Neighbouring AA cells in a toy's battery bay lie head to tail. This part joins the plus end of one to the minus end of the next, at up to 1.8 A.

Measure in mm from the middle of its lower edge. The cells' axes are at ±7.45 across and 7.3 up, with the plus end at −7.45. It is pushed up between two plastic ribs, which taper downward, so that the gap between them grows from 28.6 at the roof to 28.9 at the part's lower edge. A head on each rib, 1 off the wall, keeps the part's edges from coming forward. The roof's rounded corner begins 13.9 up. It must not drop out while the bay is open.

At the plus end two plastic keys, each 1.2 thick and 6 apart, stand out 2.2 from the wall behind and come down from the roof to 2.1 up. They must hold a reversed cell off the contact. The pip, up to 5.5 across, enters between them, and a small stop stands behind it. At the minus end a coil spring 4.8 across is soldered on and pushes back with up to 6.6 N.

300,000 a year.

One piece must be a spring at one end and a flat seat at the other. I stamp it from 0.2 mm stainless spring strip, type 301, and nickel plate it so that it solders and makes good contact.

The plate is 28.5 mm wide and 13.85 mm high, so it stops just short of the roof's round. A 0.3 mm barb on each edge bites into the ribs and holds it while the bay is open.

At the plus end a window 9 mm wide clears both keys, which span 8.4 mm. In it stands a finger 4 mm wide, narrow enough to pass between the keys. It leans towards the pip, 13° when free and 7° with a cell in, from a 2 mm bar along the lower edge. When free it reaches 1.8 mm from the wall, short of the keys' 2.2 mm, so a reversed cell doesn't touch it. The window is open at the top, so that the plate can slide up past the keys and the stop.

The other half stays plain, for the soldered spring.

The part in CadQuery (millimetres):

```python
"""Link contact, drawn with a cell in: the finger stands at 7 degrees. It is stamped to 13."""

import math

import cadquery as cq

RIB = 1.2
SEAM = 0.1
CELL_PITCH = 14.9
STRIP_T, STRIP_H, STRIP_BAR, FINGER_W, FINGER_WINDOW, FINGER_L, FINGER_BEND_R = 0.2, 13.85, 2, 4, 9, 6.8, 1.2
FINGER_ANGLE = 7
BARB, FINGER_ROOT = 0.3, 0.5


def strip_half_width(cells):
    return cells * CELL_PITCH / 2 - RIB / 2 - SEAM / 2


def strip_edge(half):
    return [(half, 0), (half, STRIP_BAR), (half + BARB, STRIP_BAR + BARB), (half, 2 * STRIP_BAR), (half, STRIP_H)]


def bend_point(radius, angle):
    a = math.radians(angle)
    return (STRIP_BAR + FINGER_ROOT + radius * math.sin(a), STRIP_T + FINGER_BEND_R - radius * math.cos(a))


cells = 2
fingers = [-CELL_PITCH / 2]

half = strip_half_width(cells)
edge = strip_edge(half)
strip = (
    cq.Workplane("XY")
    .polyline(edge + [(-x, y) for x, y in reversed(edge)])
    .close()
    .extrude(STRIP_T)
)

for x in fingers:
    window = (
        cq.Workplane("XY")
        .box(FINGER_WINDOW, STRIP_H - STRIP_BAR, STRIP_T, centered=(True, False, False))
        .translate((x, STRIP_BAR, 0))
    )
    strip = strip.cut(window)

outer_r = FINGER_BEND_R + STRIP_T
run = FINGER_L * math.cos(math.radians(FINGER_ANGLE))
rise = FINGER_L * math.sin(math.radians(FINGER_ANGLE))
top_y, top_z = bend_point(FINGER_BEND_R, FINGER_ANGLE)

for x in fingers:
    finger = (
        cq.Workplane("YZ", origin=(x - FINGER_W / 2, 0, 0))
        .moveTo(STRIP_BAR, 0)
        .lineTo(STRIP_BAR + FINGER_ROOT, 0)
        .threePointArc(bend_point(outer_r, FINGER_ANGLE / 2), bend_point(outer_r, FINGER_ANGLE))
        .line(run, rise)
        .lineTo(top_y + run, top_z + rise)
        .lineTo(top_y, top_z)
        .threePointArc(bend_point(FINGER_BEND_R, FINGER_ANGLE / 2), (STRIP_BAR + FINGER_ROOT, STRIP_T))
        .lineTo(STRIP_BAR, STRIP_T)
        .close()
        .extrude(FINGER_W)
    )
    strip = strip.union(finger)

result = strip
```
